- Seats a steel pin in the cast aluminium lug at the tail of a robot's forearm. A link hangs on the pin's overhung end and moves the forearm.
- Datum: the lug's face toward the link. The lug is 76 mm thick and 124 across, and can be bored to suit.
- Pin: 40 mm, sliding fit, pushed in from the far side.
- A steel retainer enters the same bore from the far side, 15 mm deep. It must not touch this part.
- On the link's side, a 61 mm sleeve flange bears on this part, level with the lug's face. The pin's nut clamps the stack with 35 kN.
- Load: 56 kN across the pin, 34 mm outside the datum, when the brakes drop at full reach.
- It must not work loose or creep out. Indoors, 5 to 40 °C.
- 400 a year.

On a 40 mm bore the aluminium would be heavily loaded at its edge. The load's moment about the lug's middle is 56 × 72 mm = 4.0 kNm, which with the force makes 123 MPa there. With the bore opened to 80 mm, bush and retainer bear on it over 70 mm, as the collar clears the wall of its recess. About the middle of that length the moment is 56 × 75 mm = 4.2 kNm. The pressure is 10 MPa from the force and 64 from the moment, about 74 at the edge.

The bush is turned from heat-treated 42CrMo4, with seat and bore in one chucking so that they run true to each other. Its seat is 80.08 mm, a press fit in the lug.

A collar of 97.5 × 6 mm lies in a recess, level with the lug's face. The nut's 35 kN press it on the aluminium at 14 MPa, so the bush can't creep out. It ends 60 mm deep, which leaves 1 mm to the retainer: the clamp then closes on the lug and not on the two steel parts.

CAD program (CadQuery, mm):

```python
"""Tail bush."""

import cadquery as cq

LINK_PIVOT_BEARING = (40, 68, 19)
TAIL_LUG, TAIL_BUSH, TAIL_COLLAR, TAIL_PRESS, RETAINER_SPIGOT = 76, 80, (98, 6), 0.08, 15  # the forearm's lug, and the steel bush and retainer in it for the link's pin
DRAW_GAP = 1  # between this bush and the retainer's spigot, so that the lug round them is clamped


def turned(*profile):
    """A profile of (radius, z) points, revolved about z."""
    return cq.Workplane("XZ").polyline(profile).close().revolve(360, (0, 0, 0), (0, 1, 0))


LEAD_IN = 0.5
TAIL_SEAT, TAIL_RIM, TAIL_BORE = (TAIL_BUSH + TAIL_PRESS) / 2, TAIL_COLLAR[0] / 2 - 0.25, LINK_PIVOT_BEARING[0] / 2

end, under = RETAINER_SPIGOT + DRAW_GAP - TAIL_LUG, -TAIL_COLLAR[1]

result = turned((TAIL_BORE + LEAD_IN, end), (TAIL_SEAT - 0.5, end), (TAIL_SEAT, end + 2), (TAIL_SEAT, under), (TAIL_RIM, under), (TAIL_RIM, 0), (TAIL_BORE, 0), (TAIL_BORE, end + LEAD_IN))
```
